- Holds a servo motor inside a turning beam, so that its pinion meets the gear of a lead screw; 10 a year.
- Datum: the motor's axis, with x toward the beam's back and y toward a rib. The back lies at x 80, the rib at y 239.
- The screw's axis is at y 141. Its gear, of tip radius 91.5, runs in front of the plate, and 11.5 deep in a pocket that is milled 15 deep in the back.
- Motor: spigot 110, four M8 on a circle of 145, flange 130 square, shaft 55 long. The pinion's hub takes the shaft's last 32; its tip radius is 55.5.
- Two cables pass in the corner of back and rib and need 30 × 36. The gear's teeth sweep 12 into that space, so ties on the rib, on either side of plate and gear, hold the cables in its far corner.
- A sheet cover over the gears needs two M6 threads on the open edge.
- Torque: 11.5 N m. The beam turns end over end.

The shaft fixes the thickness. Of its 55, the pinion takes 32, so 23 remain. A plate of 20 leaves 3 between it and the gears, and gives the M8 screws a full thread.

The plate runs from x −98 to the beam's back and from y −68 to the rib. It is welded along both, which makes it stiff whichever way the beam stands. The welds lie on the motor's side only: in front, a bead would fill the 3 before the gear. The two open edges clear the gears' tips by 6.5 and 12.5, so the cover can screw straight onto the plate's edge. The corner at back and rib is cut out 30 × 36 for the cables.

It is laser-cut from S355. Tooth forces are only some 220 N, but the distance between the gears matters, and welding would shift it. It would also tilt the plate, and the motor with it. The motor's seat, the 110 bore and the threads are therefore machined in the welded beam, with an angle head. What the seat loses only brings the shaft that much further through the pinion.

The part in FreeCAD (millimetres):

```python
"""Tail motor plate."""

from math import cos, radians, sin

import FreeCAD as App
import Part
from FreeCAD import Vector


def grid(us, vs):
    return [(u, v) for u in us for v in vs]


def polar(radius, angle):
    return (radius * cos(radians(angle)), radius * sin(radians(angle)))


def circle(diameter, count, start=0):
    return [polar(diameter / 2, start + i * 360 / count) for i in range(count)]


BEAM_X = 3420
BEAM_D = 350
BEAM_BACK_T = 30
BEAM_FLOOR_X = BEAM_X + BEAM_D - BEAM_BACK_T
RIB_Z = 215
RIB_W = 80
ROTOR_X = 2990
BEAM_FLOOR = BEAM_FLOOR_X - ROTOR_X
RACK_Z = RIB_W / 2 - RIB_Z
TAIL_SCREW_X = 670
TAIL_SCREW_Z = -77
TAIL_MODULE = 3
TAIL_TEETH = 59
TAIL_PINION_TEETH = 35
TAIL_MOTOR_Z = TAIL_SCREW_Z + TAIL_MODULE * (TAIL_TEETH + TAIL_PINION_TEETH) / 2
GEAR_CASE_X, GEAR_CASE_Y = (-98, BEAM_FLOOR - TAIL_SCREW_X), (-68, TAIL_MOTOR_Z - RACK_Z)  # the room of the tail gears, from the motor's axis
GUARD_HOLES = grid((0, 170), [10])
GUARD_CABLE_WAY = (30, 36)
SERVOS = {  # frame: hole circle, hole, spigot, its height, shaft, its length, key, flange thickness
    130: (145, 9, 110, 6, 22, 55, (6, 6, 3.5), 12),
    180: (200, 13.5, 114.3, 3.2, 35, 79, (10, 8, 5), 18),
    220: (235, 13.5, 200, 4, 55, 110, (16, 10, 6), 20),
}


def servo_holes(frame):
    return circle(SERVOS[frame][0], 4, 45)


CENTRE = [(0, 0)]


def point(axis, level, place):
    u, v = place
    return Vector(*{"X": (level, u, v), "Y": (u, level, v), "Z": (u, v, level)}[axis])


def block(x, y, z):
    """A cuboid between three pairs of limits."""
    return Part.makeBox(x[1] - x[0], y[1] - y[0], z[1] - z[0], Vector(x[0], y[0], z[0]))


def boss(axis, diameter, span, places=CENTRE):
    """Cylinders along an axis."""
    direction = point(axis, 1, (0, 0))
    return [Part.makeCylinder(diameter / 2, span[1] - span[0], point(axis, span[0], place), direction) for place in places]


def drill(shape, axis, diameter, span, places=CENTRE):
    return shape.cut(boss(axis, diameter, span, places))


def gear_case_notch(shape, span):
    """The index servo's cables pass in the corner of the beam's back and rib."""
    x, y = [(end - size, end) for (_, end), size in zip((GEAR_CASE_X, GEAR_CASE_Y), GUARD_CABLE_WAY)]
    return shape.cut(block(x, y, span))


plate = block(GEAR_CASE_X, GEAR_CASE_Y, (0, 20))
plate = gear_case_notch(plate, (0, 20))
plate = drill(plate, "Z", SERVOS[130][2], (0, 20))
plate = drill(plate, "Z", 8, (0, 20), servo_holes(130))
plate = drill(plate, "X", 6, (GEAR_CASE_X[0], GEAR_CASE_X[0] + 14), GUARD_HOLES)

result = plate
Part.show(result)
```
